A hollow frameless motor in a robot's shoulder needs a housing that holds its stator and the shaft's rear bearing in line. Measure from the face of the support plate that it mounts on.

- The plate has a 120 mm locating recess, 2 mm deep, whose floor is that face, and six M4 threads on 112 mm, one of them toward +x.
- Stator: 94 mm across, from 12 to 62 mm. Its windings stick out 9 mm at each end, 86 mm across, and need 2 mm of air all round.
- Rear bearing: 52 mm outside, 7 mm wide, from 76 mm. It floats on a 2 mm high wave spring that pushes it forward with 120 N.
- An encoder head (two M3 screws at radius 35, 25° either side of +y) and a cover (three M3 on 95 mm, one of them toward -y) sit on the end at 88 mm. The motor's 5 mm lead leaves there at radius 32.5, toward -x.

The air gap between rotor and stator is 0.7 mm. The stator's heat must reach the plate. 200 a year.

With only 0.7 mm of air gap, the locating rim, stator bore and bearing seat must share one axis. All three are open to the front, so a lathe can cut them in one clamping. That settles a turned part, and 6061 carries the stator's heat to the plate.

The stator bore is 94.08 mm, which leaves 0.04 mm all round for adhesive. It ends at a 91 mm step that sets the stator's depth and clears the rear windings by 2.5 mm. The bearing seat is 52.02 mm, a sliding fit, so the spring can move the outer ring. A 47 mm throat behind it backs the spring.

Outside, a 6 mm flange takes the six screws. The body is 104 mm across, which leaves a 5 mm wall round the stator and room on the end face for the cover's screws on 95 mm. The end wall is 12 mm thick; the encoder's screws are tapped through it, and an 8 mm hole lets the lead out.

The model, in CadQuery:

```python
"""Shoulder housing. z runs from the support plate toward the encoder; the plate's face, from which the brief measures, lies at z = 55."""

import math
import cadquery as cq

PITCH = {3: 0.5}
CLEAR = {4: 4.5}
LEAD_IN = 0.5


def polar(r, angle):
    return r * math.cos(math.radians(angle)), r * math.sin(math.radians(angle))


def circle(pcd, count, start=0):
    return [polar(pcd / 2, start + 360 * k / count) for k in range(count)]


WIDTH, STACK = 42, 50
ROTOR_BEARING = (40, 52, 7)
PLATE_BODY = 13
RING_SHOULDER = 47
SLIP = 0.03
BOND_GAP = 0.04
RING_SLIP = 0.02
WAVE_SPRING = (45.5, 51.5, 0.5, 2)  # bore, outside, thickness and fitted height; 3.5 high when free
STATOR_OD = 94
END_TURNS_OD = 86
STACK_GAP = 12
LEAD_ROOM = 14
HOUSING_OD, HOUSING_FLANGE, HOUSING_PCD, HOUSING_END, HOUSING_RELIEF = 104, (120, 6), 112, 12, END_TURNS_OD + 5
ENCODER_SCREWS = [polar(35, 90 + k) for k in (-25, 25)]
CAP_SCREWS = circle(95, 3, 30)
MOTOR_LEAD = polar(32.5, 180)
LEAD_HOLE = 8

plate_back = WIDTH + PLATE_BODY
stack_start = plate_back + STACK_GAP
rear_seat = stack_start + STACK + LEAD_ROOM
housing_end = rear_seat + HOUSING_END

HOUSING_SCREWS = circle(HOUSING_PCD, 6)


def stepped(steps, end, way):
    """A contour from steps of (diameter, z where it starts) to z = end, with a lead-in on each free edge; way: 1 outside, -1 in a bore."""
    points = []
    for k, (d, z0) in enumerate(steps):
        z1 = steps[k + 1][1] if k + 1 < len(steps) else end
        rise = [way * (d - steps[j][0]) if 0 <= j < len(steps) else math.inf for j in (k - 1, k + 1)]
        edge = [min(LEAD_IN, r / 5, (z1 - z0) / 4) for r in rise]
        points += [(d - 2 * way * edge[0], z0), (d, z0 + edge[0])] if rise[0] > 0 else [(d, z0)]
        points += [(d, z1 - edge[1]), (d - 2 * way * edge[1], z1)] if rise[1] > 0 else [(d, z1)]
    return points


outside = stepped(
    [(HOUSING_FLANGE[0] - SLIP, plate_back), (HOUSING_OD, plate_back + HOUSING_FLANGE[1])],
    housing_end,
    1,
)
inside = stepped(
    [
        (STATOR_OD + 2 * BOND_GAP, plate_back),
        (HOUSING_RELIEF, stack_start + STACK),
        (ROTOR_BEARING[1] + RING_SLIP, rear_seat),
        (RING_SHOULDER, rear_seat + ROTOR_BEARING[2] + WAVE_SPRING[3]),
    ],
    housing_end,
    -1,
)

housing = (
    cq.Workplane("XZ")
    .polyline([(d / 2, z) for d, z in outside + inside[::-1]])
    .close()
    .revolve(360, (0, 0, 0), (0, 1, 0))
)

housing = (
    housing.faces(">Z")
    .workplane(origin=(0, 0, housing_end))
    # encoder head screws
    .pushPoints(ENCODER_SCREWS)
    .hole(3, HOUSING_END)
    # encoder cover screws, drilled deeper than they are tapped
    .pushPoints(CAP_SCREWS)
    .hole(3, 6)
    .pushPoints(CAP_SCREWS)
    .hole(3 - PITCH[3], 6 + 3 * PITCH[3])
    # motor lead
    .pushPoints([MOTOR_LEAD])
    .hole(LEAD_HOLE, HOUSING_END)
)

# flange screws
housing = (
    housing.faces("<Z")
    .workplane(origin=(0, 0, plate_back))
    .pushPoints(HOUSING_SCREWS)
    .hole(CLEAR[4], HOUSING_FLANGE[1])
)

result = housing
```
